Two fittings of a sealed oil tank, a float gauge and a relief valve, each screw into one of these upstands, which is welded oil-tight to the 6 mm steel cover over a 31.4 mm hole. Each fitting has an M33 x 1.5 thread that ends 16 mm below the upstand's rim, and above it a 36 mm collar that must land on metal 3 mm below the rim, so that a gasket of 42 x 36 mm on the rim is squeezed from 2.5 to 2 mm. The float is 28 mm across and its lower end hangs 66 mm below the rim when the tank is full; it should then stand wholly above the cover. The tank is also filled through here, and bears 0.3 bar; 1,200 upstands are needed a year.

Tube of S235 welds readily to the cover and leaves little to cut. I take 42.4 x 6.3 mm, whose own bore of 29.8 mm leaves 0.8 mm a side to cut, and face, bore, counterbore, thread and part it on the lathe. The outside stays at 42.4 mm, which just carries the 42 mm gasket.

The bore is 31.4 mm, the core size of the M33 x 1.5 thread, so one diameter serves the thread, the filling and the float, which has 1.7 mm all round. The thread runs to 20 mm below the rim, 4 mm deeper than the fitting reaches.

A mouth of 36.2 mm, 3 mm deep, centres the fitting's collar and gives it the metal stop that sets the gasket's squeeze. The wall there is still 3.1 mm.

At 84 mm high, the neck keeps the raised float 18 mm clear of the cover. Pressure hardly matters: 0.3 bar on 36 mm lifts the fitting with 31 N.

The model, in CadQuery:

```python
"""Neck. z = 0 is its foot on the cover, and the rim is at z = 84."""

import cadquery as cq

neck_d, neck_bore, neck_height = 42.4, 31.4, 84
neck_thread = 33
neck_thread_depth = 20
neck_mouth_d = 36.2
neck_mouth_depth = 3

result = (
    cq.Workplane("XY")
    .circle(neck_d / 2)
    .circle(neck_bore / 2)
    .extrude(neck_height)
    .cut(
        cq.Workplane("XY", origin=(0, 0, neck_height - neck_thread_depth))
        .circle(neck_thread / 2)
        .extrude(neck_thread_depth)
    )
    .cut(
        cq.Workplane("XY", origin=(0, 0, neck_height - neck_mouth_depth))
        .circle(neck_mouth_d / 2)
        .extrude(neck_mouth_depth)
    )
)
```
